Emergency stop on top of a mower; pushing it moves a magnet toward a sensor below. Heights are from the surface that its bezel stands on.

- Travel: 6 mm down, with firm ends both ways.
- Bezel: well Ø44.8, floor at −1.5 with a 1.2 mm corner radius; guide bore 10.1 mm at its top, at 0.5, narrowing to 9.5 mm at its lower end, at −24.
- Return spring on the floor: Ø18 outside, 14 mm long with the button up.
- A 12 mm washer and the magnet hang under the guide, on a 4 x 16 thread-forming screw; the washer is the upper stop.
- Two raised arcs beside the bezel, 15 mm high in front and 12.5 mm behind, keep branches off.
- Worst press: 100 N from a palm, also off centre.
- Must be red and stay red in sunlight. Rain runs through the well.
- One per mower, 3,000 a year.

Red that lasts outdoors means ASA coloured through, injection moulded.

The button is a Ø44 cap on a central stem. Its top is at 15 mm, level with the front arc, so a palm finds it and a branch met in forward travel slides past. The gap to the well is 0.4 mm.

The cap's lower edge is at 4.5 mm. After 6 mm it lands flat on the well's floor, so that the 100 N goes into a ring and not into the stem or magnet. That takes a 1 mm chamfer: the well's rounded corner begins at Ø42.4, and a 0.5 mm chamfer would leave the flat edge Ø43, which meets the corner a few hundredths of a millimetre above the floor. With 1 mm the flat edge is Ø42; the ring is about 150 mm², and the 100 N puts about 0.65 MPa on it.

The 9 mm stem runs down to −24, where the washer meets the guide. Its length in the guide limits tilting when the press is off centre. A 3.3 mm hole takes the magnet's screw. The cap is hollow, with 2.2 mm sides and a 2.5 mm roof at 12.5 mm, exactly where the resting spring ends.

The model, in CadQuery:

```python
"""Stop button."""

import math
import cadquery as cq

DRAFT, FINE_DRAFT, PIN_DRAFT = 1, 0.6, 0.5
HEM_CHAMFER = 1
THIN_COVE_R = 1.2
STEM_PILOT = 3.3
STOP_TRAVEL = 6
BUTTON_D, BUTTON_H, BUTTON_STEM_D, BUTTON_STEM_L = 44, 15, 9, 24
STOP_SPRING_L = 14
STOP_SEAT = -1.5


def tan(angle):
    return math.tan(math.radians(angle))


def taper(d, z0, z1, draft=DRAFT):
    """A round of diameter d at z0 that widens by the draft toward z1."""
    length = z1 - z0
    cone = cq.Solid.makeCone(d / 2, d / 2 + length * tan(draft), length, cq.Vector(0, 0, z0))
    return cq.Workplane(obj=cone)


def pilot(d, mouth, end):
    """A cored hole that narrows from its mouth."""
    return taper(d, mouth, end, -PIN_DRAFT)


r, roof, hem = BUTTON_D / 2, STOP_SEAT + STOP_SPRING_L, STOP_SEAT + STOP_TRAVEL
button = (
    taper(BUTTON_D, hem, BUTTON_H, -DRAFT)
    .faces(">Z").edges().fillet(3)
    .faces("<Z").edges().chamfer(HEM_CHAMFER)  # it clears the round corner of the bezel's well
    .cut(taper(2 * r - 4.4, hem, roof, -2))
    .union(taper(BUTTON_STEM_D, -BUTTON_STEM_L, roof, FINE_DRAFT))
    .edges("%CIRCLE").filter(lambda e: abs(e.Center().z - roof) < 0.001).fillet(THIN_COVE_R)
    .cut(pilot(STEM_PILOT, -BUTTON_STEM_L, roof - 1))
)

result = button
```
